In a display fan an outrunner motor turns a 0.9 kg rotor at up to 900 rpm. This part carries the wound stator outside and the shaft's two bearings inside.

All heights are from the rear face of the housing's web, forward along the axis.
- Web: 4 mm thick, 28 mm bore, four 3.4 mm holes on a 37 mm circle. M3 screws come from behind.
- Stator: 26 mm bore, from 14 to 26 mm, bonded on. Its windings start at 11 mm, outside a 32 mm circle. The air gap to the magnets is 0.5 mm.
- Bearings: size 608 (22 mm outside, 7 mm wide). The rear one starts at 0, the front one ends at 28 mm. A wave washer, 1.2 mm high when working, preloads the rear outer ring, which must slide.
- A sleeve of 11 mm turns between the bearings.
- The rotor's weight acts about 35 mm in front of the front bearing. Peak torque: 0.53 N m.
- The stator's heat should reach the web.
- 300 a year.

The 0.5 mm air gap asks for stator seat, bearing seats and pilot on one axis, so this is a single turned piece. 6061 aluminium leads the stator's heat to the web. The four M3 threads are tapped on the mill afterwards.

A 27.96 mm pilot fills the web's bore, and a 46 mm flange, 6 mm thick, lies on the web's front. It ends at 10 mm, 1 mm short of the windings. A 29 mm step stops the stator at 14 mm, and the 25.96 mm seat beyond leaves a film for the adhesive.

Inside, the front seat is 0.01 mm under size, so that bearing is pressed in. The rear seat is 22 mm and lets its ring slide. It is 8.2 mm deep, for bearing and wave washer. Between them an 18 mm bore leaves shoulders for both and clears the sleeve.

The bearings' middles are 21 mm apart, so the rotor's 8.83 N load the front one with 8.83 x 56 / 21 = 24 N, which is little for a 608.

CAD program (CadQuery, mm):

```python
"""Bearing tube. z runs forward along the axis, and the rear face of the housing's web is at z = 26."""

import cadquery as cq

EDGE = 0.5  # lead-in and edge chamfer of turned pieces
PLAY = 0.04  # comes off every pilot and spigot
WEB_Z = 26
WEB_T = 4
WEB_TOP = WEB_Z + WEB_T
BEARING_D = 22
BEARING_W = 7
BEARING_PRESS = 0.01
PILOT_D, FOOT_D, FOOT_T, FOOT_CIRCLE, SHOULDER_BORE = 28, 46, 6, 37, 18
STATOR_BORE = 26
STATOR_Z = 40
STATOR_L = 12
NOSE_Z = STATOR_Z + STATOR_L + 2  # front end of the bearing tube
WAVE_HIGH = 1.2  # working height, as drawn


def chamfered(outline):
    """A turned outline of (diameter, z) corners as (radius, z) points; a third number chamfers that corner."""
    flat = [cq.Vector(corner[0] / 2, corner[1]) for corner in outline]
    points = []
    for k, corner in enumerate(outline):
        beside = (flat[k - 1], flat[(k + 1) % len(flat)])
        points += [flat[k] + (p - flat[k]).normalized() * corner[2] for p in beside] if len(corner) > 2 else [flat[k]]
    return [(p.x, p.y) for p in points]


BEARING_TUBE_OUTLINE = [
    (PILOT_D - PLAY, WEB_Z, EDGE), (PILOT_D - PLAY, WEB_TOP), (FOOT_D, WEB_TOP, EDGE), (FOOT_D, WEB_TOP + FOOT_T, EDGE),
    (STATOR_BORE + 3, WEB_TOP + FOOT_T), (STATOR_BORE + 3, STATOR_Z), (STATOR_BORE - PLAY, STATOR_Z), (STATOR_BORE - PLAY, NOSE_Z, EDGE),
    (BEARING_D - BEARING_PRESS, NOSE_Z, EDGE), (BEARING_D - BEARING_PRESS, NOSE_Z - BEARING_W), (SHOULDER_BORE, NOSE_Z - BEARING_W),
    (SHOULDER_BORE, WEB_Z + BEARING_W + WAVE_HIGH), (BEARING_D, WEB_Z + BEARING_W + WAVE_HIGH), (BEARING_D, WEB_Z, EDGE)]

result = (
    cq.Workplane("XZ")
    .polyline(chamfered(BEARING_TUBE_OUTLINE))
    .close()
    .revolve(360, (0, 0, 0), (0, 1, 0))
    .copyWorkplane(cq.Workplane("XY", origin=(0, 0, WEB_TOP + FOOT_T)))
    .polarArray(FOOT_CIRCLE / 2, 45, 360, 4)
    .hole(3)
)
```
